Design the moving table of a lead-screw slide, 2,000 a year. It takes 10 kg and 200 N of thrust (400 N in a stall) at its top face. Keep that face low: its height above the screw tips the table.

Datum: the screw's axis at the table's middle. The bed's top is 17.5 mm below. Four wheels hang on M5 screws, 28.6 mm to either side and 15 mm fore and aft. Their round supports, 12.97 mm in diameter, end 15.5 mm below the axis; the rear two, on the left as one faces the motor, are eccentrics that turn to set their wheels, and are centred 15.75 mm fore and aft.

The 8 mm screw passes through. Its nut enters from the motor side: body 10.2 × 10 mm, flange 22 × 10.5 × 3.5 mm, two M3 screws 16 mm apart, on two 5 × 5 mm sleeves. It must shift 0.2 mm before tightening.

Users fix tooling on top with M5 screws at positions they can move. End covers press in with two slit pegs, 7.09 mm over their ribs, 30 mm apart and 1.5 mm below the axis.

Movable M5 fixings above and wheel screws 30 mm apart below both suit a 30 × 60 mm slotted profile laid across the bed. It is 6063-T6, sawn to 73 mm, then machined and clear anodised. The screw runs through it, so the top face is only 13.5 mm above the axis.

Four 13 mm seats are bored 1 mm into the lower slots' 2.2 mm lips. They fix the wheels' places better than slot nuts could, and one set-up cuts all four.

The nut's way is 10.6 mm wide for a 10.2 mm body, which gives 0.2 mm all round. The sleeves' seats go 1 mm below the side slot's extruded floor, so they stand on a milled face.

The 10 mm screw bore breaks into the floor of one top slot over 2 × √(5² − 4.5²) = 4.4 mm, less than half the length of a 10 mm slot nut, so a nut slides across without tipping in. The wider relief behind the lead nut opens the other top slot over 7.2 mm; there the slot's sloping walls keep a slot nut from dropping in. The core holes' mouths are reamed to 7 mm for the covers' pegs.

The model, in build123d:

```python
"""Carriage. The table, extruded along z. The screw crosses it along x, the nut is sunk into its +x side, and the wheels' four seats are in its -y side. The origin is the profile's centre, 1.5 mm below the screw's axis; y is up, and +z is the front."""

import math
from build123d import *

AXIS_Z = 37.5
CHAMFER = 0.5
EDGE_BREAK = 0.3
BASE_W = 40
BASE_H = 20
BASE_SLOT = dict(mouth=6.2, lip=1.8, room=11, depth=6.1, web=1.5, bevel=0.6, side_bevel=1.3)
DIE_R = 0.4  # on the extrusions' sharp corners
CARRIAGE_W, CARRIAGE_H, CARRIAGE_L, CARRIAGE_R = 60, 30, 73, 2
CARRIAGE_SLOT = dict(mouth=8.2, lip=2.2, room=16.5, depth=9, web=2.6, bevel=0, side_bevel=0)
CARRIAGE_CORE_D, CORNER_VOID, CORNER_WALL = 6.8, 3.2, 1.8
PEG_HOLE_D, PEG_HOLE_DEPTH = 7, 10  # the core holes' mouths are reamed H7 for the caps
CARRIAGE_GAP = 1  # above the base
CARRIAGE_Z = BASE_H + CARRIAGE_GAP + CARRIAGE_H / 2
BORE_RISE = AXIS_Z - CARRIAGE_Z
SCREW_BORE_D = 10  # breaks through the floor of a top slot for less than half a slot nut's length
NUT_WAY_D, NUT_WAY_DEPTH = 10.6, 12  # clears the lead nut's body, which the lead screw centres
NUT_BORE_D, NUT_BORE_DEPTH = 11.5, 20  # a relief behind the nut's way, open to the other top slot
POCKET_L, POCKET_W, POCKET_R, POCKET_DEPTH = 26, 11.3, 3.2, CARRIAGE_SLOT["depth"]  # room for the nut's flange, which touches none of it
SLEEVE_D = 5
SLEEVE_PLAY = 0.1
SLEEVE_SEAT_DEPTH = POCKET_DEPTH + 1  # milled below the extruded floor
NUT_SCREW = (3, 20)  # length
FLANGE_PCD = 16
WHEEL_BEARING = dict(bore=5, outside=13, width=4, ring=7.6)  # 695, two in a wheel
TYRE_D = 21.5
SHIM_T = 1
TYRE_FLANK = 2.2
TYRE_W = 2 * WHEEL_BEARING["width"] + SHIM_T
WHEEL_SINK = BASE_SLOT["mouth"] / 2 + BASE_SLOT["side_bevel"] - (TYRE_W / 2 - TYRE_FLANK)  # both flanks lie on the slot's bevels
WHEEL_PRELOAD = 0.05  # 0.02 take up the bearings' play, the rest presses tyre and axle with about 50 N
WHEEL_Y = BASE_W / 2 + TYRE_D / 2 - WHEEL_SINK - WHEEL_PRELOAD
AXLE_SEAT_D, AXLE_SEAT_DEPTH = 13, 1  # H8, bored into the lips of the carriage's lower slots
ECCENTRICITY = 0.75
HANGING = (Align.CENTER, Align.CENTER, Align.MAX)


def slot_knee(cell, slot):
    """Where a slot's wall turns into the diagonal web, and half the width of its floor."""
    shift = slot["web"] / math.sqrt(2)
    return slot["room"] / 2 + shift, cell / 2 - slot["depth"] - shift


def profile_section(cell, corner_r, slot, core_d):
    """A slotted profile of two square cells side by side: six T-slots, two core holes and a middle void."""
    face, floor = cell / 2, cell / 2 - slot["depth"]
    mouth, room, under_lip = slot["mouth"] / 2, slot["room"] / 2, cell / 2 - slot["lip"]
    knee, floor_half = slot_knee(cell, slot)
    void = [(face - floor, floor_half), (face - knee, room), (face - knee, under_lip)]
    void += [(-x, y) for x, y in void[::-1]]

    def t_slot(bevel):
        lip = [(mouth + bevel, face), (mouth, face - bevel)] if bevel else [(mouth, face)]
        wall = [*lip, (mouth, under_lip), (room, under_lip), (room, knee), (floor_half, floor)]
        return [*wall[::-1], *[(-x, y) for x, y in wall]]

    def at_corner(v):
        return abs(v.X) > cell - 0.01 and abs(v.Y) > face - 0.01

    def on_bevel(v):
        return slot["bevel"] > 0 and min(face - abs(v.Y), cell - abs(v.X)) < slot["side_bevel"] + 0.01

    with BuildSketch() as section:
        Rectangle(2 * cell, cell)
        for side in (-1, 1):
            for turn, bevel in ((0, slot["bevel"]), (180, slot["bevel"]), (-90 * side, slot["side_bevel"])):
                with Locations(Location((side * face, 0), turn)):
                    Polygon(*t_slot(bevel), align=None, mode=Mode.SUBTRACT)
        Polygon(*void, *[(-x, -y) for x, y in void], align=None, mode=Mode.SUBTRACT)
        fillet([v for v in section.vertices() if not at_corner(v) and not on_bevel(v)], DIE_R)
        fillet(section.vertices().filter_by(at_corner), corner_r)
        with GridLocations(cell, 0, 2, 1):
            Circle(core_d / 2, mode=Mode.SUBTRACT)
    return section.sketch


def carriage_section():
    profile = profile_section(CARRIAGE_H, CARRIAGE_R, CARRIAGE_SLOT, CARRIAGE_CORE_D)
    inset = 2 * CORNER_WALL + CORNER_VOID
    with BuildSketch() as section:
        add(profile)
        with GridLocations(CARRIAGE_W - inset, CARRIAGE_H - inset, 2, 2):
            RectangleRounded(CORNER_VOID, CORNER_VOID, 2 * DIE_R, mode=Mode.SUBTRACT)
    return section.sketch


def axle_seats():
    """Along the travel, and toward the front: the two fixed seats, then the two of the eccentrics."""
    return [(side * (CARRIAGE_H / 2 + offset), across) for offset, across in ((0, WHEEL_Y), (ECCENTRICITY, -WHEEL_Y)) for side in (-1, 1)]


section = carriage_section()
side = Plane(origin=(CARRIAGE_W / 2, BORE_RISE, 0), x_dir=(0, 0, -1), z_dir=(1, 0, 0))
underside = Plane.XZ.offset(CARRIAGE_H / 2)
with BuildPart() as carriage:
    extrude(section, CARRIAGE_L / 2, both=True)
    with BuildSketch(side):
        RectangleRounded(POCKET_L, POCKET_W, POCKET_R)
    extrude(amount=-POCKET_DEPTH, mode=Mode.SUBTRACT)
    with BuildSketch(side):
        RectangleRounded(POCKET_L + 2 * CHAMFER, POCKET_W + 2 * CHAMFER, POCKET_R + CHAMFER)
    extrude(amount=-2 * CHAMFER, taper=45, mode=Mode.SUBTRACT)
    with BuildSketch(side):
        SlotCenterToCenter(FLANGE_PCD, SLEEVE_D + SLEEVE_PLAY)
    extrude(amount=-SLEEVE_SEAT_DEPTH, mode=Mode.SUBTRACT)
    with Locations(side):
        Hole(SCREW_BORE_D / 2, CARRIAGE_W)
        with Locations((0, 0, -POCKET_DEPTH)):
            CounterSinkHole(NUT_WAY_D / 2, NUT_WAY_D / 2 + EDGE_BREAK, NUT_WAY_DEPTH - POCKET_DEPTH, 90)
        with Locations((0, 0, -NUT_WAY_DEPTH)):
            Cylinder(NUT_BORE_D / 2, NUT_BORE_DEPTH - NUT_WAY_DEPTH, align=HANGING, mode=Mode.SUBTRACT)
        with GridLocations(FLANGE_PCD, 0, 2, 1):
            Cylinder(NUT_SCREW[0] / 2, CARRIAGE_W / 2, align=HANGING, mode=Mode.SUBTRACT)
    with Locations(underside), Locations(*axle_seats()):
        Cylinder(AXLE_SEAT_D / 2, AXLE_SEAT_DEPTH, align=HANGING, mode=Mode.SUBTRACT)
        Cone(AXLE_SEAT_D / 2 - EDGE_BREAK, AXLE_SEAT_D / 2 + EDGE_BREAK, 2 * EDGE_BREAK, align=HANGING, mode=Mode.SUBTRACT)
    for end in (Pos(0, 0, CARRIAGE_L / 2), Location((0, 0, -CARRIAGE_L / 2), (180, 0, 0))):
        with Locations(end), GridLocations(CARRIAGE_H, 0, 2, 1):
            CounterSinkHole(PEG_HOLE_D / 2, PEG_HOLE_D / 2 + CHAMFER, PEG_HOLE_DEPTH, 90)

result = carriage.part
```
